100,000 of these are needed a year, two per tube union. The part clamps a flared PFA tube on the union's nose and guides the plain tube behind it.

All positions run from the face of the union's flange, where the part stops when no tube is fitted:
- Male thread 3/4-20 UNEF, from 0.5 to 7.2 mm.
- Nose 13.3 mm in diameter, tip at 17.5 mm, rounded to 1.2 mm. It must not be touched when no tube is fitted.
- Tube 12.70 ± 0.1 mm, wall 1.57 mm, about 1.46 mm where the flare stretches it. The flare reaches back up to 10 mm from the tip and is 16.4 to 16.6 mm outside.

It is run on by gloved hand, then tightened to 1.24 N m with a 21 mm open spanner. The thrust is 320 N, or 600 N at low friction. At 320 N, at least 0.5 mm of travel must remain for retightening. Expect acid and ammonia fumes and 175 °C. Stay within 28 mm diameter and 30 mm length.

Fumes and 175 °C lead to PFA, injection moulded. An unscrewing core forms the whole inside, so thread, clamping edge and tube bore share one axis.

The clamping edge sits 17.2 mm from the mouth and is rounded to 0.5 mm. It clears the bare nose by 0.4 mm and meets a 1.46 mm tube wall 1.3 mm before the flange. A quarter turn more leaves about 1 mm of travel. The counterbore is 16.7 mm at its narrow end, wide enough for the flare.

The tube bore is 12.95 mm at the outer end, 0.15 mm over the largest tube. A sleeve extends it to 8.7 mm behind the rounded edge, which keeps bending off the seal.

Outside, 18 grooves give grip and hold the part while the core unscrews. They open at the mouth so that they draw. The hexagon, 20.9 mm across flats, has six pockets to avoid a thick lump. They are only 3.5 mm deep, so its foot stays solid for the spanner.

The model, in CadQuery:

```python
"""Nut."""

import math
import cadquery as cq

DRAFT = 0.5  # on the nut's walls and bores
SLOPE = math.tan(math.radians(DRAFT))
THREAD_D = 19.05
STUB_L = 7.2  # the union's neck and thread
NOSE_L = 10.3  # the union's nose; seats a flare 6.5 to 10 deep with its cut end clear of the union's thread
BARREL_D = 24.4
BARREL_L = 18.3
SHOULDER_R = 1.2
GROOVES = 18
GROOVE_W = 2
GROOVE_DEPTH = 0.6
GROOVE_L = 14.9
NUT_AF = 20.9  # 21 mm spanner
NUT_HEX_L = 6.1
SHELL = 0.85  # wall of the hexagon, and its webs
POCKET_DEPTH = 3.5  # leaves the foot of the hexagon solid, for an open spanner
POCKET_DRAFT = 5  # thickens shell and webs toward the floor
POCKET_R = 0.4
POCKET_FLOOR_R = 0.3
SLEEVE_D = 15.9
SLEEVE_PROUD = 2
TUBE_BORE = 12.95
NUT_THREAD_L = 10
MOUTH_CHAMFER = 0.4
CUFF_BORE = 16.7  # round the flared tube end
CUFF_R = 1.2
CLAMP_AT = STUB_L + NOSE_L - 0.3
CLAMP_R = 0.5  # rounded clamping edge
PARTING = BARREL_L - SHOULDER_R
HEX_TOP = BARREL_L + NUT_HEX_L
POCKET_FLOOR = HEX_TOP - POCKET_DEPTH
NUT_L = HEX_TOP + SLEEVE_PROUD


def at_height(edges, z):
    """The edges whose middle lies at z."""
    return edges.filter(lambda e: abs(e.Center().z - z) < 0.05)


barrel_r = BARREL_D / 2
mouth_r = barrel_r - PARTING * SLOPE
cuff_r = CUFF_BORE / 2 + (CLAMP_AT - NUT_THREAD_L) * SLOPE
clamp_edge = (TUBE_BORE / 2 + (NUT_L - CLAMP_AT) * SLOPE, CLAMP_AT)
pocket_middle = POCKET_FLOOR + POCKET_DEPTH / 2

# Barrel with its rounded shoulder
shoulder_mid = SHOULDER_R * math.sqrt(0.5)
nut = (
    cq.Workplane("XZ")
    .moveTo(0, 0)
    .lineTo(mouth_r, 0)
    .lineTo(barrel_r, PARTING)
    .threePointArc(
        (barrel_r - SHOULDER_R + shoulder_mid, PARTING + shoulder_mid),
        (barrel_r - SHOULDER_R, BARREL_L),
    )
    .lineTo(0, BARREL_L)
    .close()
    .revolve(360, (0, 0, 0), (0, 1, 0))
)

# Grip grooves, open at the mouth; they also hold the nut while its threaded core unscrews
grooves = (
    cq.Workplane("XY")
    .polarArray(mouth_r, 0, 360, GROOVES)
    .rect(2 * GROOVE_DEPTH, GROOVE_W)
    .extrude(GROOVE_L, taper=DRAFT)
)
nut = nut.cut(grooves)

# Spanner hexagon, cored out to a shell with a web at each corner
hexagon = (
    cq.Workplane("XY", origin=(0, 0, PARTING))
    .polygon(6, NUT_AF / math.cos(math.radians(30)))
    .extrude(HEX_TOP - PARTING, taper=DRAFT)
)
nut = nut.union(hexagon)

pocket_wall = NUT_AF / 2 - (HEX_TOP - PARTING) * SLOPE - SHELL
pocket_half_w = (pocket_wall - SHELL) * math.tan(math.radians(30))
pocket = (
    cq.Workplane("XY", origin=(0, 0, HEX_TOP))
    .polyline([(SHELL, 0), (pocket_wall, -pocket_half_w), (pocket_wall, pocket_half_w)])
    .close()
    .extrude(-POCKET_DEPTH, taper=POCKET_DRAFT)
)
for i in range(6):
    nut = nut.cut(pocket.rotate((0, 0, 0), (0, 0, 1), 30 + 60 * i))

# Tube sleeve, and the round corners of the six pockets
sleeve = (
    cq.Workplane("XY", origin=(0, 0, POCKET_FLOOR))
    .circle(SLEEVE_D / 2)
    .extrude(NUT_L - POCKET_FLOOR, taper=DRAFT)
)
nut = nut.union(sleeve)
nut = at_height(nut.edges(), pocket_middle).fillet(POCKET_R)
nut = at_height(nut.edges(), POCKET_FLOOR).fillet(POCKET_FLOOR_R)

# Thread, room for the flare, clamping edge and tube bore
room = (
    cq.Sketch()
    .polygon([
        (0, 0),
        (THREAD_D / 2 + MOUTH_CHAMFER, 0),
        (THREAD_D / 2, MOUTH_CHAMFER),
        (THREAD_D / 2, NUT_THREAD_L),
        (cuff_r, NUT_THREAD_L + THREAD_D / 2 - cuff_r),
        (CUFF_BORE / 2, CLAMP_AT),
        clamp_edge,
        (TUBE_BORE / 2, NUT_L),
        (0, NUT_L),
        (0, 0),
    ])
    .vertices(cq.selectors.NearestToPointSelector((*clamp_edge, 0)))
    .fillet(CLAMP_R)
    .reset()
    .vertices(cq.selectors.NearestToPointSelector((CUFF_BORE / 2, CLAMP_AT, 0)))
    .fillet(CUFF_R)
    .reset()
)
nut = nut.cut(cq.Workplane("XZ").placeSketch(room).revolve(360, (0, 0, 0), (0, 1, 0)))

result = nut
```
